- Closes the spare G1/8 port of a vacuum cup's aluminium fitting. Some users take it out to connect a blow-off line or a switch, and may put it back later.
- Datum: the flat face round the port, z = 0. The thread runs right through, about 9 mm, from a countersunk mouth of 10 mm.
- Sealing ring: nylon, 9.5 mm bore, 12 mm outside, 0.5 mm thick, lying on that face. It must not drop off when the plug is out.
- Neighbours: a round step 9.2 mm from the port's axis on one side, a clamp ring 9.5 mm away on the other. A flat tool may sit 7 mm above the face.
- Load: vacuum to -90 kPa, plus tightening with an ordinary spanner.
- Oily air, 15 to 40 °C. 3,000 a year.

Vacuum pulls on the plug with only 90 kPa × π/4 × 9.7² = 7 N, so sealing and handling decide its shape.

It is turned from 12 mm hexagon bar in brass C360. The bar's own flats take the spanner, and no milling is needed. Nickel plating keeps it clean in oily air.

The head is 2.8 mm high. With the ring beneath it, it ends 3.3 mm above the face, well under a flat tool. Its corners reach 6.9 mm from the axis and clear both neighbours.

Under the head a 9.5 mm shoulder centres the ring. The thread's crests measure 9.73 mm, so the ring stays captive once it has been pushed over them. A relief of 8.2 mm lets the thread run out before the shoulder.

The stud is 8 mm long, with about six turns of thread, and ends inside the fitting.

The model, in CadQuery:

```python
"""Plug: z = 0 is the underside of its head, one ring's thickness (0.5 mm) above the face round the port."""

import math
import cadquery as cq

HEX_BEVEL = 30
SIDE_D = 9.728
PLUG_AF = 12
PLUG_HEAD = 2.8
PLUG_L, PLUG_TIP = 8, 0.7  # G1/8 stud length of ISO 1179
PLUG_NECK_D, PLUG_NECK_L = 8.2, 1.85  # the thread's relief
SEAL_T = 0.5
SEAL_BORE = 9.5  # it sits on a shoulder of this size, captive behind the thread's crests


def tan(degrees):
    return math.tan(math.radians(degrees))


PLUG_THREAD_Z = -SEAL_T - PLUG_NECK_L

corner = PLUG_AF * 2 / 3  # beyond the hexagon's corners
hexagon = (
    cq.Workplane("XY")
    .polygon(6, PLUG_AF / math.cos(math.radians(30)))
    .extrude(PLUG_L + PLUG_HEAD, both=True)
)
plug = (
    cq.Workplane("XZ")
    .polyline([
        (0, -PLUG_L), (SIDE_D / 2 - PLUG_TIP, -PLUG_L), (SIDE_D / 2, PLUG_TIP - PLUG_L), (SIDE_D / 2, PLUG_THREAD_Z),
        (PLUG_NECK_D / 2, PLUG_THREAD_Z), (PLUG_NECK_D / 2, -SEAL_T), (SEAL_BORE / 2, -SEAL_T), (SEAL_BORE / 2, 0), (corner, 0),
        (corner, PLUG_HEAD - (corner - PLUG_AF / 2) * tan(HEX_BEVEL)), (PLUG_AF / 2, PLUG_HEAD), (0, PLUG_HEAD),
    ])
    .close()
    .revolve(360, (0, 0, 0), (0, 1, 0))
    .intersect(hexagon)
)

result = plug
```
